Between the two arms of a boat's port hull we need a cover that shields cables and carries the side lights. People will lean a hand on it, and it lives in sun and salt spray.

All positions are from midships, the centreline and the keel. The arms fill 340 to 352 mm fore and aft of midships. Their outer edge runs level at 267.5 mm height to 343.7 mm out, slopes to (440.8 out, 219.9 high), then drops steeply, 17 out for 40 down, to 198 high at the bow arm and 180 at the stern arm. M4 threads in the edge's middle lie 290 and 331 out on the level part, and 17.7 and 92.7 mm down the slope.

Six lights shine through the steep face, 119 mm apart about midships, centred 12.5 mm below its upper corner. Each has a 67.5 x 8.5 mm round-ended boss.

The chassis above leaves 270 mm of height at 276 out. A carrying handle, 208 mm long at midships, reaches 222 out; leave 80 mm for a gloved hand. Forty a year.

The arms' edges give the section: three flats, so two long bends in one sheet. I use 1.5 mm 5052, laser-cut and powder-coated. The bends give the thin sheet depth over the 680 mm between the arms.

The cover is 704 mm long and ends flush with the arms' outer faces. Its top is at 269 mm, under the chassis edge. Four 4.5 mm holes at each end meet the M4 threads.

The skirt is 25 mm deep at the bow and 43.5 mm at the stern, so its lower edge runs from one arm's toe to the other's.

Six slots of 68 x 9 mm leave 0.25 mm round each light's boss. They are cut in the flat, with the outline.

A full-width top would leave 54 mm beside the handle. A notch cuts its edge back to 308 mm out over 486 mm of length, which makes the gap 86 mm. The blank is too long for our tumbler, so its edges are brushed by hand before bending.

The model, in CadQuery:

```python
"""Port cover."""

import math
import cadquery as cq

ARM_X = 340
ARM_T = 12
COVER = [(276, 269), (344, 269), (442, 221), (459, 181)]  # outer face
COVER_T, COVER_END, COVER_FRONT_SKIRT = 1.5, ARM_X + ARM_T, 25
COVER_NOTCH = (243, 277, 308)  # x inside, x at the edge, y
COVER_SCREW_X, COVER_SCREWS = ARM_X + ARM_T / 2, [(0, 14), (0, 55), (1, 18), (1, 93)]  # facet, and distance along it
WINDOW, WINDOW_PITCH, WINDOWS, WINDOW_DROP = (68, 9), 119, 6, 12.5
CLEAR = {3: 3.4, 4: 4.5, 5: 5.5, 6: 6.6, 8: 9}


def beside(points, distance):
    """The polyline that runs distance to the left of the given one."""
    ways = [(cq.Vector(*b) - cq.Vector(*a)).normalized() for a, b in zip(points, points[1:])]
    lefts = [cq.Vector(-w.y, w.x) for w in (ways[0], *ways, ways[-1])]
    return [
        (cq.Vector(*p) + (a + b) * (distance / (1 + a.dot(b)))).toTuple()[:2]
        for p, a, b in zip(points, lefts, lefts[1:])
    ]


def cover_facet(k, along=0):
    """The plane of the cover's outer face k, facing out, with its origin so far along the facet."""
    (y0, z0), (y1, z1) = COVER[k : k + 2]
    way = cq.Vector(0, y1 - y0, z1 - z0).normalized()
    return cq.Plane(
        origin=cq.Vector(0, y0, z0) + way * along,
        xDir=cq.Vector(1, 0, 0),
        normal=cq.Vector(1, 0, 0).cross(way),
    )


WINDOW_XS = [(k - (WINDOWS - 1) / 2) * WINDOW_PITCH for k in range(WINDOWS)]


def make_starboard_cover():
    inner, edge, y = COVER_NOTCH
    skirt = math.dist(COVER[2], COVER[3])

    # bent sheet
    inside = beside(COVER, -COVER_T)
    cover = cq.Workplane("YZ").polyline(COVER + inside[::-1]).close().extrude(COVER_END, both=True)
    for points, radius in [(COVER, 2 * COVER_T), (inside, COVER_T)]:
        for p in points[1:-1]:
            cover = cover.edges(cq.selectors.NearestToPointSelector((0, *p))).fillet(radius)

    # notch in the top
    depth = y - COVER[0][0]
    notch = (
        cq.Workplane(cover_facet(0))
        .polyline([(-edge - 1, -1), (edge + 1, -1), (inner, depth), (-inner, depth)])
        .close()
        .extrude(3, both=True)
        .edges("|Z")
        .edges(">Y")
        .fillet(4)
    )

    # sloping lower edge of the skirt
    trim = (
        cq.Workplane(cover_facet(2))
        .polyline([
            (-COVER_END, COVER_FRONT_SKIRT),
            (COVER_END, skirt),
            (COVER_END, skirt + 1),
            (-COVER_END, skirt + 1),
        ])
        .close()
        .extrude(3, both=True)
    )

    windows = (
        cq.Workplane(cover_facet(2, WINDOW_DROP))
        .pushPoints([(x, 0) for x in WINDOW_XS])
        .slot2D(*WINDOW)
        .extrude(3, both=True)
    )
    cover = cover.cut(notch).cut(trim).cut(windows)

    for k, along in COVER_SCREWS:
        screws = (
            cq.Workplane(cover_facet(k, along))
            .pushPoints([(-COVER_SCREW_X, 0), (COVER_SCREW_X, 0)])
            .circle(CLEAR[4] / 2)
            .extrude(3, both=True)
        )
        cover = cover.cut(screws)
    return cover


result = make_starboard_cover().mirror("XZ")
```
